Please design the short tube that shows between a toy robot's shoulder and its forearm. Both are shells in two halves that close round it. The elbow is fixed, so the tube may neither turn in either shell nor pull out.

Each shell offers one rib, 1.5 mm thick, square to the tube's axis. The two ribs are 20.5 mm apart, centre to centre. Each leaves a square opening 12.3 mm across its flats, with the corners on the front-to-back and side-to-side lines. In the shoulder's front half the rib starts only 2.5 mm outward of the tube's axis, to clear a lens, so that square lacks its front inner side. The shells' outer openings are 14.3 mm round. Past the middle of each rib there are 3 mm of room.

A test puts a torque of 0.34 N m and a pull of 90 N on it. The same part serves left and right, which makes 200,000 a year.

The openings ask for a round 14 mm body, and the ribs for something square to grip. So I cut a neck 1.8 mm wide near each end, with four flats 12.2 mm apart. A 1.5 mm rib drops in as the shell closes, and no screw or glue is needed.

Under 0.34 N m the four flats in the forearm press on its rib with about 22 MPa at their edges, which ABS stands. The shoulder's rib backs only three flats, and I count just the two opposite ones, as the third has nothing across from it. That doubles the pressure to about 44 MPa, which is about where ABS yields. The edges may take a mark there, but spread over the loaded half of each flat the pressure is 30 MPa, so the tube still holds, with little to spare.

In a pull of 90 N the forearm's rib bears on about 15 mm² of the neck's side, or 6 MPa, and the shoulder's rib on about 11 mm², or 8 MPa.

The tube is 25.2 mm long, so a collar of full diameter remains beyond each neck. A solid moulding of this thickness would sink, so it has a 9.8 mm bore from the upper end, which leaves about 2 mm of wall, and 1.2 mm under the flats. The lower end stays closed by 1.5 mm and stiffens it. The mould parts along the tube, with the flats at 45 degrees to the parting so that they release, and a slide forms the bore.

The part in CadQuery (millimetres):

```python
"""Upper arm."""

import math
import cadquery as cq

WALL = 1.5
DRAFT = 1.0
FINE_DRAFT = 0.6
UPPER_ARM_D = 14
UPPER_ARM_BORE = 9.8
UPPER_ARM_ENDS = (2.2, 27.4)
UPPER_ARM_KEYS = (4.5, 25)
UPPER_ARM_FLATS = 12.2

bottom, top = UPPER_ARM_ENDS

arm = (
    cq.Workplane("XY", origin=(0, 0, bottom))
    .circle(UPPER_ARM_D / 2)
    .extrude(top - bottom)
    .edges("%CIRCLE")
    .chamfer(0.3)
)

# draft on the ends
taper = 9 * math.tan(math.radians(DRAFT))
drafted = (
    cq.Workplane("YZ")
    .polyline([
        (-9, bottom + taper), (0, bottom), (9, bottom + taper),
        (9, top - taper), (0, top), (-9, top - taper),
    ])
    .close()
    .extrude(9, both=True)
)
arm = arm.intersect(drafted)

for z in UPPER_ARM_KEYS:  # a neck with four flats at each end, which a rib of the shells keys into
    neck = (
        cq.Workplane("XY", origin=(0, 0, z))
        .circle(UPPER_ARM_D / 2 - 0.3)
        .extrude(0.9, both=True)
        .intersect(
            cq.Workplane("XY", origin=(0, 0, z))
            .rect(UPPER_ARM_FLATS, UPPER_ARM_FLATS)
            .extrude(0.9, both=True)
            .rotate((0, 0, 0), (0, 0, 1), 45)
        )
    )
    groove = cq.Workplane("XY", origin=(0, 0, z)).circle(UPPER_ARM_D).extrude(0.9, both=True).cut(neck)
    arm = arm.cut(groove)

# the bore narrows toward its floor
depth = top - bottom - WALL
bore = cq.Solid.makeCone(
    UPPER_ARM_BORE / 2,
    UPPER_ARM_BORE / 2 - depth * math.tan(math.radians(FINE_DRAFT)),
    depth,
    cq.Vector(0, 0, top),
    cq.Vector(0, 0, -1),
)
result = arm.cut(cq.Workplane(obj=bore))
```
